At the top of its stroke, a lift's moving stop strikes upward against the underside of its air cylinder. This part takes the blow, so that it doesn't land on the cylinder's cast cap itself.

- Cylinder, rear mounting face = datum: a collar 34.9 mm in diameter stands 4 mm out, with four M6 threads on a 38 mm square around it.
- The stop has a flat 25 mm head on the cylinder's axis, and must meet a flat face exactly 17 mm below the datum, since that sets the lift.
- Thrust: up to 754 N, a few times a minute over two shifts.
- Nothing may stand below the landing face within reach of the head.
- It must be exchangeable from below. 400 are needed a year.

The thrust presses this plate against the cylinder, so its screws only hold it up. Spread over the 25 mm head, 754 N is 1.5 MPa, and 6061-T6 milled from flat bar is hard enough.

The plate is 18 mm thick. A spot face, 30 mm in diameter and 1 mm deep, makes the landing face at 17 mm, so only that small area needs an exact height. On top, a 35 mm recess, 4.5 mm deep, centres on the cylinder's collar and clears its end by 0.5 mm. The load therefore goes into the flat mounting face around it, and 12.5 mm of metal remains in the middle. Four M6 screws sit in counterbores 8 mm deep, well outside the spot face.

The outline is 54 mm wide and reaches 52 mm to one side, with a spare 11 mm hole there. Two set-ups and a tumble finish it.

CAD program (CadQuery, mm):

```python
"""Anvil."""

import cadquery as cq

LEAD_IN = 0.5  # chamfer at the mouth of a bore or seat
CLEARANCE = {5: 5.5, 6: 6.6, 8: 9}  # ISO 273 medium
CYLINDER_CBORE = 11
TIE_SQUARE, TIE_THREAD = 38, 6
TIES = [(i * TIE_SQUARE / 2, j * TIE_SQUARE / 2) for i in (-1, 1) for j in (-1, 1)]
PILOT_D = 35
ANVIL_W, ANVIL_REACH, ANVIL_T, ANVIL_R = 54, 52, 18, 5
ANVIL_SPARE_AT, ANVIL_SPARE_D = (40, -7), 11  # spare hole
ANVIL_CBORE_DEPTH = 8
ANVIL_RECESS = 4.5
ANVIL_SPOT_D, ANVIL_SPOT_DEPTH = 30, 1  # the stop cap lands on this spot face

half = ANVIL_W / 2
anvil = (
    cq.Workplane("XY")
    .moveTo((ANVIL_REACH - half) / 2, 0)
    .rect(ANVIL_REACH + half, ANVIL_W)
    .extrude(-ANVIL_T)
    .edges("|Z")
    .fillet(ANVIL_R)
)

# takes the cylinder's rear collar
anvil = (
    anvil.faces(">Z")
    .workplane(origin=(0, 0, 0))
    .circle(PILOT_D / 2)
    .cutBlind(-ANVIL_RECESS)
    .faces(">Z")
    .edges(cq.selectors.RadiusNthSelector(-1))
    .chamfer(LEAD_IN)
)

anvil = (
    anvil.faces("<Z")
    .workplane(origin=(0, 0, 0))
    .pushPoints(TIES)
    .cboreHole(CLEARANCE[TIE_THREAD], CYLINDER_CBORE, ANVIL_CBORE_DEPTH)
)

anvil = (
    anvil.faces("<Z")
    .workplane(origin=(0, 0, 0))
    .circle(ANVIL_SPOT_D / 2)
    .cutBlind(-ANVIL_SPOT_DEPTH)
)

anvil = (
    anvil.faces(">Z")
    .workplane(origin=(0, 0, 0))
    .pushPoints([ANVIL_SPARE_AT])
    .hole(ANVIL_SPARE_D)
)

result = anvil
```
